This upright joins the foot of a counter stand to two motorcycle footrest sets hung back to back. Take the foot's top face as datum: an M8 screw stands 12 mm up out of it on the column's axis. The sets hang from one M6 cross bolt, 63 mm above the datum, by ears rounded to 10.5 mm radius about the bolt. The ears' inner faces are 18 mm apart, and loose spacers of 18 mm diameter fill whatever the column leaves of that gap. Together the sets weigh about 1.5 kg, and a hand at the middle of a footrest can put 3 N·m sideways through the joint before the stand tips. Yearly need: 600.

A 20 mm bar of 6061-T6 is turned to 73 mm long, with a domed top centred on the cross hole. It is wider than the 18 mm between the ears, so its top 22 mm is milled to a tongue 7 mm thick.

The tongue is weakest at the 6.6 mm bolt hole, where 13.4 mm of its width is left. There 3 N·m gives 3,000 / (13.4 × 7² / 6) = 27 MPa, far below the metal's 276 MPa yield. The tongue starts 12 mm below the hole, so the ears' 10.5 mm radius clears the shoulder by 1.5 mm.

The lower end is tapped M8, 16 mm deep in a 21 mm drilling, which takes the 12 mm of screw with room to spare. The column is tumbled and anodised black.

CAD program (CadQuery, mm):

```python
"""Stand column."""

import math
import cadquery as cq

M6_CLEAR = 6.6
FOOT = (130, 98, 23)
EAR_HEIGHT, COLUMN_D, TONGUE_T, TONGUE_L = 86, 20, 7, 22
COLUMN_L = EAR_HEIGHT + COLUMN_D / 2 - FOOT[2]
COLUMN_THREAD = (8, 16, 21)
TAP_DRILL = {4: 3.3, 6: 5, 8: 6.8, 10: 8.5, 16: 14}


def drilled(d, depth, core=None):
    """A blind hole from z = 0 upward, ending in the point of a 140 degree drill; core: (d, depth) of the drill beyond a thread or seat."""
    core_d, core_depth = core or (d, depth)
    step = [(d / 2, depth), (core_d / 2, depth)] if core else []
    tip = core_depth + core_d / 2 * math.tan(math.radians(20))
    return (
        cq.Workplane("XZ")
        .polyline([(0, 0), (d / 2, 0), *step, (core_d / 2, core_depth), (0, tip)])
        .close()
        .revolve(360, (0, 0), (0, 1))
    )


def tapped(size, depth, drill_depth):
    return drilled(size, depth, (TAP_DRILL[size], drill_depth))


column = (
    cq.Workplane("XY")
    .circle(COLUMN_D / 2)
    .extrude(COLUMN_L - COLUMN_D / 2)
    .union(cq.Workplane("XY", origin=(0, 0, COLUMN_L - COLUMN_D / 2)).sphere(COLUMN_D / 2))
)
cheeks = (
    cq.Workplane("XY", origin=(0, 0, COLUMN_L - TONGUE_L))
    .pushPoints([(0, -(TONGUE_T + COLUMN_D) / 2), (0, (TONGUE_T + COLUMN_D) / 2)])
    .rect(COLUMN_D, COLUMN_D)
    .extrude(TONGUE_L)
)
pivot = (
    cq.Workplane("XZ", origin=(0, 0, COLUMN_L - COLUMN_D / 2))
    .circle(M6_CLEAR / 2)
    .extrude(COLUMN_D, both=True)
)

result = column.cut(cheeks).cut(pivot).cut(tapped(*COLUMN_THREAD))
```
